An electric pump draws oil from the sump of a car's drive unit. This part keeps coarse debris out of the pump; a fine filter follows later.

- It seats on a flat, vertical case wall. Positions are x across and y up from the axle, in mm.
- The pump's inlet, 13.3 mm across, opens in that wall at (75, -101).
- The wall has M5 threads, 11 mm deep, at (97, -75) and (137, -66). Within 130.4 mm of (190, 36) the wall is recessed by 19 mm, so the second thread is in a post, 8.6 mm across, whose end is level with the wall.
- Flow: 12 l/min. Stop anything 2 mm across or more.
- A gear of 108.1 mm radius turns about the axle in front of the wall, from 8 mm off it. The case floor lies at y = -116 where x = 77, and rises to -111 where x = 118.
- Oil near 100 °C, cold starts at -40 °C.
- Yearly need: 150,000.

A cup over the inlet, with its slots in the floor, draws oil through a larger area than the inlet's own.

Twelve slots, each 1.5 x 13.5 mm, stop the 2 mm debris. Together they open 237 mm², against 139 mm² at the inlet, so oil passes them at only 200,000/237 = 840 mm/s. To fit them in a row, the cup is stretched to about 65 x 22 mm. It runs away from the gear and clears its teeth by about 7.5 mm.

The cup is 22 mm deep, with walls of about 2 mm. Two ears, 2.5 mm thick, reach the threads.

Plastic ears alone wouldn't hold their screws. An M5 screw tightened to 5.5 Nm pulls with about 5,500 N, and the post would bear on only 34 mm² of the second ear: 160 MPa, which crushes the hot plastic, so the screw works loose beside the gear. Both screw holes are therefore 8 mm across and take pressed-in steel sleeves, 5.5 mm in the bore and 2.5 mm long, which carry the pull from the screw's head to the case. The screws need flanged heads, 11.8 mm across, because a plain M5 head hardly reaches past the sleeve to hold the ear.

A sleeve bears on 26.5 mm² of the post, where 5,500 N would press the cast aluminium with 207 MPa, past its yield at about 160 MPa. So these screws are tightened to only 4 Nm: 4,000/26.5 = 151 MPa, and 4,000 N is ample for so light a part.

I mould it in PA6-GF30, which stands the hot oil. Cup, slots and screw holes all point the same way, so a plain two-part mould makes them without slides. The walls have 1.5° of draft for release.

The model, in CadQuery:

```python
"""Strainer."""

import cadquery as cq

DRAFT = 1.5
SLEEVE_D = 8  # steel sleeves, pressed into the screw holes, keep the screws from crushing the ears
STRAINER_ENDS, STRAINER_SCREWS, STRAINER_DEPTH = [(77, -101), (118, -87)], [(97, -75), (137, -66)], 22


def along(start, end, level=0):
    """A workplane at a level, centred between two points, with x from start to end."""
    middle = (start + end) / 2
    return cq.Workplane(cq.Plane(origin=(middle.x, middle.y, level), xDir=end - start, normal=(0, 0, 1)))


def strip(start, end, width, level=0):
    return along(start, end, level).slot2D((end - start).Length + width, width)


def make_strainer():
    """A cup with a slotted floor; its rim, z = 0, seats on the case wall round the pump's inlet."""
    start, end = (cq.Vector(*point) for point in STRAINER_ENDS)
    length = (end - start).Length
    roots = (start + (end - start) * (7 / 11), end)

    # The cup has its true size at the floor, its cavity at the rim.
    strainer = (
        strip(start, end, 22, -STRAINER_DEPTH)
        .extrude(STRAINER_DEPTH, taper=-DRAFT)
        .faces("<Z").edges().fillet(3)
    )
    for screw, root in zip(STRAINER_SCREWS, roots):
        strainer = strainer.union(strip(cq.Vector(*screw), root, 13).extrude(-2.5))

    cavity = (
        strip(start, end, 19)
        .extrude(2 - STRAINER_DEPTH, taper=DRAFT)
        .faces("<Z").edges().fillet(1)
    )
    slots = (
        along(start, end, -STRAINER_DEPTH)
        .rarray(length / 11, 1, 12, 1)
        .slot2D(12 + 1.5, 1.5, 90)
        .extrude(3)
    )
    screw_holes = (
        cq.Workplane("XY")
        .pushPoints(STRAINER_SCREWS)
        .circle(SLEEVE_D / 2)
        .extrude(-2.5)
    )
    return strainer.cut(cavity).cut(slots).cut(screw_holes)


result = make_strainer()
```
